The sampler's tool heads are changed by hand, and each is built on a bar that holds the glass. Take the middle of the bar's lower rear edge as datum.

- Glass: up to two pieces with 12 mm shafts and 15 mm rims, upright, 57 apart and 16 ahead of the rear face, each secured from the side.
- Lifting rod's foot, flat, at the rear face: an M5 thread at z 10 and two 3 mm pins at x ±9, z 5, standing out by 5.
- Parking bracket: 35 wide, with an upward slot 8.4 wide and 14 deep behind a 4 mm lip, whose corners are square. The bar is lowered into it and hangs there.
- Hose frame on top: M3 threads at x ±15, 4 ahead of the rear face, screwed from below. It must clear the bracket.

A whole head weighs 0.5 kg at most. Sulphuric acid and dichromate drip on it. Two per machine, so 80 a year.

Acid drips rule out bare aluminium, and the load is only 5 N, so I mill the bar from PVC.

Seen from above it is a U, 78 x 25. The rear web is 8 thick and drops into the 8.4 slot. The gap between the two arms is 39, which leaves 2 on each side of the 35 bracket. The radii in its inner corners are 1.5, milled with a 3 mm cutter, because the corners of the bracket's lip are square. Radii of 3.2 would catch them and leave the bar only 0.35 of play to each side, and 0.17 in the slot instead of 0.4, so it could jam when it is lowered by hand. With 1.5 it has 1.5 of play to each side, and the slot's whole play is free up to 0.5 off centre. At 15 high it lifts the hose frame 1 mm clear of the bracket.

The glass stands in 12.3 bores through the arms and rests on its rims. An M3 thread from each end takes a soft screw against the shaft. The thinnest wall round a bore is 2.85.

For changing by hand, the pin holes are 3.1 and open into countersinks at the rear, so the bar finds its place before the knob's screw goes through the 5.5 hole between them. The frame's screws sit in counterbores 3.4 deep, so their heads don't touch the bracket's floor.

The model, in build123d:

```python
"""Head bar."""

from build123d import *

FRONT = (0, -1, 0)
UP = (0, 0, 1)
SIDES = (-1, 1)
CLEAR = {3: 3.4, 4: 4.5, 5: 5.5}
SUNK_HEAD = {3: 6.72, 4: 8.96}  # ISO 10642
PIN = 3
GAP_R = 1.5  # inside corners of the gap, for a 3 mm cutter; larger ones catch the parking bracket's lip
COLUMN = 57
BAR, BAR_WEB, BAR_GAP = (78, 25, 15), 8, 39
LANCE_Y, LANCE_D, LANCE_SCREW_Z = -16, 12, 8  # the 12 mm shaft of a standard laboratory electrode
LANCE_SEAT = LANCE_D + 0.3
HEAD_KNOB_Z, HEAD_DOWELS, HEAD_DOWEL_Z, FRAME_FIX_X = 10, (-9, 9), 5, 15
FRAME_SEAT = 3.4


def drill(points, way, d, depth):
    with Locations(*[Plane(p, z_dir=way) for p in points]):
        Cylinder(d / 2, depth, align=(Align.CENTER, Align.CENTER, Align.MIN), mode=Mode.SUBTRACT)


def countersink(points, way, thread, depth, hole=None):
    drill(points, way, hole or CLEAR[thread], depth)
    with Locations(*[Plane(p, z_dir=way) for p in points]):
        Cone(SUNK_HEAD[thread] / 2, 1, SUNK_HEAD[thread] / 2 - 1, align=(Align.CENTER, Align.CENTER, Align.MIN), mode=Mode.SUBTRACT)


def counterbore(points, way, seat, depth):
    """For M3 cap screws."""
    drill(points, way, CLEAR[3], depth)
    drill(points, way, 6, seat)


def outline(points, radii=None):
    """A polygon; radii gives the fillets by the corners' numbers."""
    with BuildSketch() as sketch:
        Polygon(*points, align=None)
        for k, r in (radii or {}).items():
            fillet(sketch.vertices().sort_by_distance((*points[k], 0))[0], r)
    return sketch.sketch


def prism(plane, sketch, length, mode=Mode.ADD):
    extrude(plane * sketch, amount=length, dir=plane.z_dir, mode=mode)


half, deep, high = BAR[0] / 2, BAR[1], BAR[2]
plan = [(-half, 0), (-half, -deep), (-BAR_GAP / 2, -deep), (-BAR_GAP / 2, -BAR_WEB), (BAR_GAP / 2, -BAR_WEB), (BAR_GAP / 2, -deep), (half, -deep), (half, 0)]
with BuildPart() as bar:
    prism(Plane.XY, outline(plan, {3: GAP_R, 4: GAP_R}), high)
    drill([(s * COLUMN / 2, LANCE_Y) for s in SIDES], UP, LANCE_SEAT, high)
    counterbore([(s * FRAME_FIX_X, -BAR_WEB / 2) for s in SIDES], UP, FRAME_SEAT, high)
    drill([(0, 0, HEAD_KNOB_Z)], FRONT, CLEAR[5], BAR_WEB)
    countersink([(x, 0, HEAD_DOWEL_Z) for x in HEAD_DOWELS], FRONT, 3, BAR_WEB, PIN + 0.1)  # funnels for the dowels
    for s in SIDES:
        drill([(s * half, LANCE_Y, LANCE_SCREW_Z)], (-s, 0, 0), 3, half - COLUMN / 2)

result = bar.part
```
